Needed: a lid for the gear case in a toy robot's left track, 200,000 a year. Datum, in mm: x rearward, y up from the floor, z outward; the case's rim lies at z 41.4.
1. Rim outline, round circles (x, y, r): (-18.5, 14, 3), (19, 16, 5), (25, 25.6, 3.7), (15, 29.2, 4.3), (-5.6, 28.5, 5), (-16, 20.5, 5.5); joined to one round (25, 11, 9.7) and (7.4, 19.9, 9.7).
2. Support 1.5 mm gear pins, which end at z 42.5, at (7.4, 19.9) and (16.2, 15.5). The gears there end at z 37.8 and 41.2 and must not wander.
3. Carry a 5 x 2 axle bush at (25, 11), z 43.1 to 45.1, under 30 N. The wheel starts at z 45.4. A 3 mm collar turns inboard of the bush, and the gear behind it has a gate mark near its hub.
4. 2.3 mm screws pass at (-13, 18) and (25, 25.6).
5. Keep fluff out.

A flat ABS moulding, 1.4 mm thick and just inside the case's outline, closes the gears in.

The first gear ends 3.6 mm below the rim, so a post reaches down to z 38. It leaves the gear 0.2 mm of play and holds the last 4.5 mm of its pin. The second gear runs 0.2 mm under the flat lid itself. Low caps on the outside close both pin holes, so fluff has no way in there.

The bush sits in a boss 7.4 mm across, which leaves about 1.2 mm of plastic round it. The boss ends level with the bush at z 45.1, 0.3 mm short of the wheel. Behind the bush the hole is 3.5 mm wide, so the axle's collar turns free. A shallow relief, 5.2 mm across and 0.6 deep, clears the gear's gate mark.

The part in FreeCAD (millimetres):

```python
"""Gear cover left."""

from math import acos, atan2, cos, degrees, hypot, radians, sin, tan
import FreeCAD as App
import Part
from FreeCAD import Vector

DRAFT = 0.7
LEAN = tan(radians(DRAFT))
CLEAR_D = 2.5
LEAD_IN = 0.3
TORSO_Z = 11
IDLER_X = 30.7
IDLER_Y = 15.3
AXLE_X = 25
TYRE_D = 22
MODULE = 0.5
MESH_PLAY = 0.1
TRAIN_RISE = 27
STAGES = [(8, 28), (9, 30), (9, 30)]  # from the motor to the axle
COVER_Z = 41.4
COVER_T = 1.4
CASE_R = 9.7
GEAR_Z = [(30.9, 32.1, 35.4), (32.4, 34.5, 37.8), (35, 37.3, 41.2), (34.9, 38, 41.2)]
GATE_ROOM = 0.6
HUB_RELIEF_D = 5.2
PIN_D = 1.5
PIN_L = 12
PIN_Z = 30.5
AXLE_COLLAR_D = 3
BUSH_D = 5
BUSH_L = 2
BUSH_Z = (32.5, 43.1)
COVER_SCREW, POD_SCREWS = (-13, 18), [(-IDLER_X, IDLER_Y), (25, 25.6)]


def polar(r, angle, at=(0, 0)):
    return at[0] + r * cos(radians(angle)), at[1] + r * sin(radians(angle))


def belt(circles, grow=0.0, z=0.0):
    """The outline drawn tight round circles (x, y, r), listed anticlockwise."""
    pairs = list(zip(circles, circles[1:] + circles[:1]))
    ways = [degrees(atan2(b[1] - a[1], b[0] - a[0]) - acos((a[2] - b[2]) / hypot(b[0] - a[0], b[1] - a[1]))) for a, b in pairs]
    on = lambda c, way: Vector(*polar(c[2] + grow, way, c), z)
    edges = []
    for (a, b), before, way in zip(pairs, ways[-1:] + ways, ways):
        edges.append(Part.Arc(on(a, before), on(a, before + (way - before) % 360 / 2), on(a, way)).toShape())
        edges.append(Part.LineSegment(on(a, way), on(b, way)).toShape())
    return Part.Wire(edges)


def post(x, y, z0, z1, d, lean=LEAN):
    """A round peg, d across at its start, narrowing by its draft."""
    length = abs(z1 - z0)
    return Part.makeCone(d / 2, d / 2 - lean * length, length, Vector(x, y, z0), Vector(0, 0, 1 if z1 > z0 else -1))


def turned(rows, x=0, y=0):
    """A body of revolution about z through rows (r, z)."""
    points = [Vector(r, 0, z) for r, z in rows]
    face = Part.Face(Part.makePolygon(points + points[:1]))
    return face.revolve(Vector(0, 0, 0), Vector(0, 0, 1), 360).translated(Vector(x, y, 0))


def pin_hole(x, y, mouth, floor, d, lean=0.0):
    """A bore with a lead-in chamfer at its mouth, d across at its floor."""
    r, inward = d / 2 + lean * abs(mouth - floor), 1 if floor > mouth else -1
    return turned([(0, mouth), (r + LEAD_IN, mouth), (r, mouth + inward * LEAD_IN), (d / 2, floor), (0, floor)], x, y)


COVER_TOP = COVER_Z + COVER_T
CENTRES = [MODULE * (small + large) / 2 + MESH_PLAY for small, large in STAGES]
SHAFTS = [polar(sum(CENTRES[k:]), 180 - TRAIN_RISE, (AXLE_X, TYRE_D / 2)) for k in range(4)]  # motor, two pins, axle
CASE = [[(-18.5, TORSO_Z + 3, 3), (19, TORSO_Z + 5, 5), (*POD_SCREWS[1], 3.7), (15, 29.2, 4.3), (-5.6, 28.5, 5), (-16, 20.5, 5.5)],
        [(*SHAFTS[3], CASE_R), (*SHAFTS[1], CASE_R)]]


def bush_seat(mouth, shoulder, end):
    """A press seat for the axle's bush, which the wheel's hub shuts in, and a hole beyond for the axle's collar."""
    return pin_hole(*SHAFTS[3], mouth, shoulder, BUSH_D - 0.06).fuse(post(*SHAFTS[3], shoulder, end, AXLE_COLLAR_D + 0.5, -LEAN))


def make_gear_cover_left():
    plates = [Part.Face(belt(circles, -0.1, COVER_Z)).extrude(Vector(0, 0, COVER_T)) for circles in CASE]
    cover = plates[0].fuse(plates[1]).removeSplitter()
    for x, y in (COVER_SCREW, POD_SCREWS[1]):
        cover = cover.cut(Part.makeCylinder(CLEAR_D / 2, COVER_T + 2, Vector(x, y, COVER_Z - 1)))

    bosses = [post(*SHAFTS[1], COVER_Z, GEAR_Z[1][2] + 0.2, 3.8)]
    bosses += [post(*shaft, COVER_TOP, COVER_TOP + 0.8, 3.8, tan(radians(15))) for shaft in SHAFTS[1:3]]
    bosses.append(post(*SHAFTS[3], COVER_TOP, BUSH_Z[1] + BUSH_L, BUSH_D + 2.4))
    cover = cover.multiFuse(bosses).removeSplitter()

    for k, mouth in ((1, GEAR_Z[1][2] + 0.2), (2, COVER_Z)):
        cover = cover.cut(pin_hole(*SHAFTS[k], mouth, PIN_Z + PIN_L + 0.1, PIN_D + 0.02, LEAN))
    cover = cover.cut(bush_seat(BUSH_Z[1] + BUSH_L, BUSH_Z[1], COVER_Z))
    cover = cover.cut(post(*SHAFTS[3], COVER_Z, COVER_Z + GATE_ROOM, HUB_RELIEF_D))
    return cover.removeSplitter()


result = make_gear_cover_left()
Part.show(result)
```
